Two knobs under the deck of a locked delivery cabinet free its doors by hand. Staff reach them by taking off the rear panel. The panel has vents, and a thief could fish for the knobs with a bent wire; this part must prevent that.

Datum: midway between two 4.5 mm holes in the deck, on its underside; x across, y to the rear, depth downward.

- The holes lie at x ±52. Screws can be driven from above only.
- Knobs: at x ±15, y -1.5; 16 mm thick, ending 20 mm below the deck. Leave at least 15 mm below them for fingers and the pull.
- The panel's inner face lies at y 15.5. It is plain from the deck down to a depth of 61; the vents begin there.
- The deck has a large opening ahead of y -18.5.
- A bracket stands at x -65.
- Prodding: 50 N. Indoors, 200 a year.

The knobs need a box that is shut on every side but the rear, where the plain part of the panel closes it. With the panel off, the same open side lets fingers in, so there is no lid to lose.

Inside, the box is 84 wide and 42 deep. That leaves 19 mm beside each knob and 22 below it. It ends well above the vents, at 43 mm of the 61. The rear edges stop 0.5 mm short of the panel, too little for a useful wire and enough for the panel to seat. The front wall is a flap bent from the bottom; its outer face lies at y -17, just behind the deck's opening.

A flap of 82 mm, as wide as the flat of the bottom, would stand 1 mm clear of the side wall each way at both front corners. That would leave an upright slit of 1.4 mm, enough for a 1.2 mm wire to reach the knobs. So the flap is 86 mm wide above its bend, and covers the front edges of the side walls, which come forward to y -16 with their flanges. Both corners are welded shut over their full height; at the bottom the weld also fills the small hole that the bends leave between them.

Flanges of 20 mm carry captive M4 nuts at x ±52, because the screws come from above. They end at x ±62, clear of the bracket. Steel DC01 of 1 mm, laser-cut, bent, welded at the two front corners and powder-coated, resists prodding.

CAD program (CadQuery, mm):

```python
"""Release guard. It hangs under the deck, round both release knobs, and shuts them off from the vents; the service panel closes its open end."""

import cadquery as cq

SKIN = 1
REAR_GAP = 0.5
WELD = 1.4  # fills the hole between the bends at each front corner
RELEASE_GUARD, RELEASE_GUARD_FLANGE, RELEASE_GUARD_SCREWS = (84, 30, 42), 20, 104  # inside
CLINCH = {3: (4.2, 6.3, 1.5), 4: (5.4, 7.9, 2), 6: (8.7, 11, 4)}  # hole, body, height
Z = cq.Vector(0, 0, 1)
SIDES = (-1, 1)


def bent(workplane, points, t, length):
    """A bent sheet, extruded from the workplane: the points run along one face, and the metal lies to their left. The inside radius is t."""
    points = [cq.Vector(*p) for p in points]
    ways = [(b - a).normalized() for a, b in zip(points, points[1:])]
    lefts = [Z.cross(way) for way in ways]
    mitres = [lefts[0], *((a + b) * (1 / (1 + a.dot(b))) for a, b in zip(lefts, lefts[1:])), lefts[-1]]
    behind = [p + m * t for p, m in zip(points, mitres)]
    sheet = workplane.polyline([*points, *reversed(behind)]).close().extrude(length)
    for k in range(1, len(points) - 1):
        inner, outer = (behind[k], points[k]) if ways[k - 1].cross(ways[k]).z > 0 else (points[k], behind[k])
        for corner, r in ((inner, t), (outer, 2 * t)):
            middle = workplane.plane.toWorldCoords(cq.Vector(corner.x, corner.y, length / 2))
            sheet = sheet.edges(cq.selectors.NearestToPointSelector(middle.toTuple())).fillet(r)
    return sheet


x, y, top = RELEASE_GUARD[0] / 2, RELEASE_GUARD[1] / 2, RELEASE_GUARD[2]
guard = bent(
    cq.Workplane("XZ").workplane(offset=-y),
    [(-x - RELEASE_GUARD_FLANGE, 0), (-x, 0), (-x, top), (x, top), (x, 0), (x + RELEASE_GUARD_FLANGE, 0)],
    SKIN,
    2 * y,
)
flap = bent(
    cq.Workplane("YZ").workplane(offset=-(x - SKIN)),
    [(-y - SKIN, REAR_GAP), (-y - SKIN, top), (0, top)],
    SKIN,
    2 * (x - SKIN),
)
# clear of the bends, sides and flanges run on to the flap
side = bent(
    cq.Workplane("XZ").workplane(offset=y),
    [(-x - RELEASE_GUARD_FLANGE, 0), (-x, 0), (-x, top - SKIN)],
    SKIN,
    SKIN,
)
# and the flap covers the edges of the sides; both corners are welded
cover = (
    cq.Workplane("XY")
    .box(2 * (x + SKIN), SKIN, top - SKIN - REAR_GAP, centered=(True, False, False))
    .translate((0, -y - 2 * SKIN, REAR_GAP))
)
guard = guard.union(flap).union(side).union(side.mirror("YZ")).union(cover)
for s in SIDES:
    guard = guard.union(
        cq.Workplane("XY")
        .box(WELD, WELD, WELD)
        .translate((s * (x - SKIN + WELD / 2), -y - WELD / 2, top - SKIN + WELD / 2))
    )
guard = guard.cut(
    cq.Workplane("XY")
    .pushPoints([(s * RELEASE_GUARD_SCREWS / 2, 0) for s in SIDES])
    .circle(CLINCH[4][0] / 2)
    .extrude(SKIN)
)

result = guard
```
